A foot latch on a sheet-metal folder needs a pivot pin, 500 a year. The pin crosses a square post 45 mm wide outside, through 10 mm holes in its two 3 mm walls, and between them carries a lever 35 mm thick with a 10 mm hole, which swings 18° at every fold, up to four times a minute. The latched pedal pulls the lever upward with 0.6 kN; the pin goes in from the side once the lever stands in the post, must not wander out, and has to come out again for repairs in an unheated workshop.

The pin has no head: it is a plain shaft with a circlip groove near each end, and can be pushed out to either side once the ring on the other side is off. The grooves' inner faces are 45.6 mm apart, which with the 0.1 mm that each ring can shift in its groove leaves 45.6 + 2 × 0.1 − 45 = 0.8 mm of end play over the post. They lie outside the walls, so the lever's pull doesn't bend the pin at a notch.

The shaft is 9.95 mm, a running fit in the 10 mm holes. Each wall bears on it with 600 / (2 × 3 × 9.95) = 10 N/mm². Even if the whole pull sat in the middle, bending would be 600 × 42 / 4 / 97 = 65 N/mm², which C45 carries easily.

It is turned from bar, 51.6 mm long, with 1 mm chamfers that lead it through the three holes and help the rings on.

The part in build123d (millimetres):

```python
"""Latch pin."""

from build123d import *

SIDES = (-1, 1)  # left, right
RUN = 0.05  # play of a running fit, off the shaft
EDGE = 1
CENTRE_R = 2.5  # centre holes
CIRCLIP = {10: (1, 9.6, 1.1, 3.3, 1.8, 1.5, 3, 2.4), 20: (1.2, 19, 1.3, 4, 2.6, 2, 4, 3.6), 25: (1.2, 23.9, 1.3, 4.4, 3, 2, 4, 4.2),
           30: (1.5, 28.6, 1.6, 5, 3.5, 2, 4, 4.2)}
POST_W = 45
LATCH_PIN_D, LATCH_PIN_END, LATCH_PIN_GRIP = 10, 3, POST_W + 0.6
ON_BASE = (Align.CENTER, Align.CENTER, Align.MIN)


def ring_groove(inner, outer, z, width):
    with BuildSketch(Plane.XY.offset(z)) as ring:
        Circle(outer / 2)
        Circle(inner / 2, mode=Mode.SUBTRACT)
    extrude(ring.sketch, width, mode=Mode.SUBTRACT)


def circlip_groove(d, z, way=1):
    """DIN 471 groove in a shaft along z, from its face at z toward the side that way gives."""
    ring_groove(CIRCLIP[d][1], d + 1, z, way * CIRCLIP[d][2])


def centre_hole(z, way):
    """In the end face at z, which looks that way."""
    with Locations(Plane((0, 0, z), z_dir=(0, 0, -way))):
        Cone(CENTRE_R, 0, CENTRE_R, align=ON_BASE, mode=Mode.SUBTRACT)


d = LATCH_PIN_D
grip = LATCH_PIN_GRIP
end = LATCH_PIN_END
centres = False

with BuildPart() as pin:
    Cylinder((d - RUN) / 2, grip + 2 * end)
    chamfer(pin.edges().filter_by(GeomType.CIRCLE), EDGE)
    for way in SIDES:
        circlip_groove(d, way * grip / 2, way)
        if centres:
            centre_hole(way * (grip / 2 + end), way)

result = pin.part
```
